Four antenna jacks pass through the side wall of a robot's electronics box, in a row at 18 mm pitch. They are a long type: the 6.35 mm thread stands 14 mm out of the wall. Each gets a 2.5 mm thick panel nut, 8 mm across flats, and then the antenna's own nut, which grips the last 5.5 mm and should stay 1 mm clear of the panel nut. The piece wanted here fills what is left between wall and nuts. A switch's flange ends 11.5 mm below the jacks' line and the wall ends 13 mm above it. People brush past the antennas. Twenty a year.

The jack's thread sets the thickness: 14 − 2.5 − 1 − 5.5 = 5 mm. One bar under all four nuts beats four loose washers, because it can't turn and is fitted in one go.

With 20 a year there is no case for a mould, so it is printed from nylon powder in PA12. The four jack nuts clamp it, so it needs no screws of its own.

It is 76 x 19 mm with round ends. That leaves about 5 mm of plastic above and below each nut's corners, and 2 mm to the switch's flange. The holes are 6.9 mm, slightly loose on the 6.35 mm thread, so the wall's holes place the jacks and a small printing error in pitch doesn't matter. The outer edge is rounded to 2 mm, since hands and sleeves pass it.

The model, in build123d:

```python
"""Antenna mount."""

from build123d import *

SIDES = (-1, 1)


def both(*values):
    return sorted(s * v for v in values for s in SIDES)


def grid(xs, ys):
    return [(x, y) for x in xs for y in ys]


ANTENNA_PITCH = 18
ANTENNA_SPOTS = [x * ANTENNA_PITCH for x in both(0.5, 1.5)]
SMA_HOLE = 6.5
MOUNT_L, MOUNT_H, MOUNT_T = 76, 19, 5

with BuildPart() as mount:
    with BuildSketch():
        SlotOverall(MOUNT_L, MOUNT_H)
    extrude(amount=MOUNT_T)
    fillet(mount.edges().group_by(Axis.Z)[-1], 2)
    with Locations(*grid(ANTENNA_SPOTS, [0])):
        Hole(SMA_HOLE / 2 + 0.2)

result = mount.part
```
